- Throttles air leaving a cylinder's end cushion; set by screwdriver.
- Yearly need: 6,000.
- Datum: the cap's outer face, depths measured inward.
- The hole is Ø7 mm from 3.1 to 7.7 mm deep, then threaded M4 x 0.5 to 12.2 mm. A Ø3.5 mm chamber follows, with its drill point ending in a Ø1.4 mm air hole whose edge lies 15.6 mm deep.
- Air leaves the chamber sideways, between 12 and 14.5 mm deep.
- An O-ring, 5 x 1 mm, must seal in the Ø7 bore.
- A circlip's inner face lies 1.7 mm deep and must stop the needle from coming out. At that stop, seal and thread must still hold.
- Normal setting is about one turn from shut.
- Up to 8 bar pushes it outward: 31 N.
- Unlubricated air, -10 to +80 °C.

This is a small round piece with a fine thread and a sealing groove, so it is turned from free-cutting C360 brass and then slotted.

At the normal setting the head lies 3.2 mm deep. The tip tapers from Ø2.4 to Ø0.8 over 4.5 mm. It meets the Ø1.4 hole after another 0.42 mm, a little under one turn, so the flow changes gradually.

The head is Ø6.9 mm in the Ø7 bore. A groove of Ø5.4 leaves 0.8 mm for the 1 mm O-ring, a 20 per cent squeeze. Unscrewed by 1.5 mm, or three turns, the head meets the circlip. The groove then starts 3.3 mm deep, still in the Ø7 bore, and 1.5 mm of full thread remains engaged. That is ample for 31 N.

The screwdriver slot is 0.8 mm wide and 0.9 mm deep.

The model, in OpenSCAD:

```openscad
// Cushion needle. Along x, from the head to the tip.

$fn = 96;

LEAD_IN = 0.3;
NEEDLE_M = 4;
NEEDLE_HEAD_D = 6.9;
NEEDLE_HEAD_L = 3.8;
NEEDLE_GROOVE_AT = 1.6;
NEEDLE_GROOVE_W = 1.5;
NEEDLE_GROOVE_D = 5.4;
NEEDLE_RELIEF_D = 3.2;
NEEDLE_THREAD_FROM = 4.9;
NEEDLE_THREAD_TO = 7.8;
NEEDLE_STEM_D = 2.4;
NEEDLE_STEM_TO = 9.2;
NEEDLE_TIP_D = 0.8;
NEEDLE_L = 13.7;
NEEDLE_SLOT_W = 0.8;
NEEDLE_SLOT_DEEP = 0.9;

// A section of (x, radius) points, revolved about the x axis.
module turned(outline) {
    rotate([0, 90, 0])
        rotate_extrude()
            polygon([for (point = outline) [point[1], point[0]]]);
}

head_r = NEEDLE_HEAD_D / 2;
thread_r = NEEDLE_M / 2;
groove_end = NEEDLE_GROOVE_AT + NEEDLE_GROOVE_W;

difference() {
    turned([
        [0, 0],
        [0, head_r],
        [NEEDLE_GROOVE_AT, head_r],
        [NEEDLE_GROOVE_AT, NEEDLE_GROOVE_D / 2],
        [groove_end, NEEDLE_GROOVE_D / 2],
        [groove_end, head_r],
        [NEEDLE_HEAD_L, head_r],
        [NEEDLE_HEAD_L, NEEDLE_RELIEF_D / 2],
        [NEEDLE_THREAD_FROM, NEEDLE_RELIEF_D / 2],
        [NEEDLE_THREAD_FROM, thread_r],
        [NEEDLE_THREAD_TO - LEAD_IN, thread_r],
        [NEEDLE_THREAD_TO + thread_r - LEAD_IN - NEEDLE_STEM_D / 2, NEEDLE_STEM_D / 2],
        [NEEDLE_STEM_TO, NEEDLE_STEM_D / 2],
        [NEEDLE_L, NEEDLE_TIP_D / 2],
        [NEEDLE_L, 0]
    ]);
    cube([2 * NEEDLE_SLOT_DEEP, NEEDLE_SLOT_W, 2 * NEEDLE_HEAD_D], center = true);
}
```
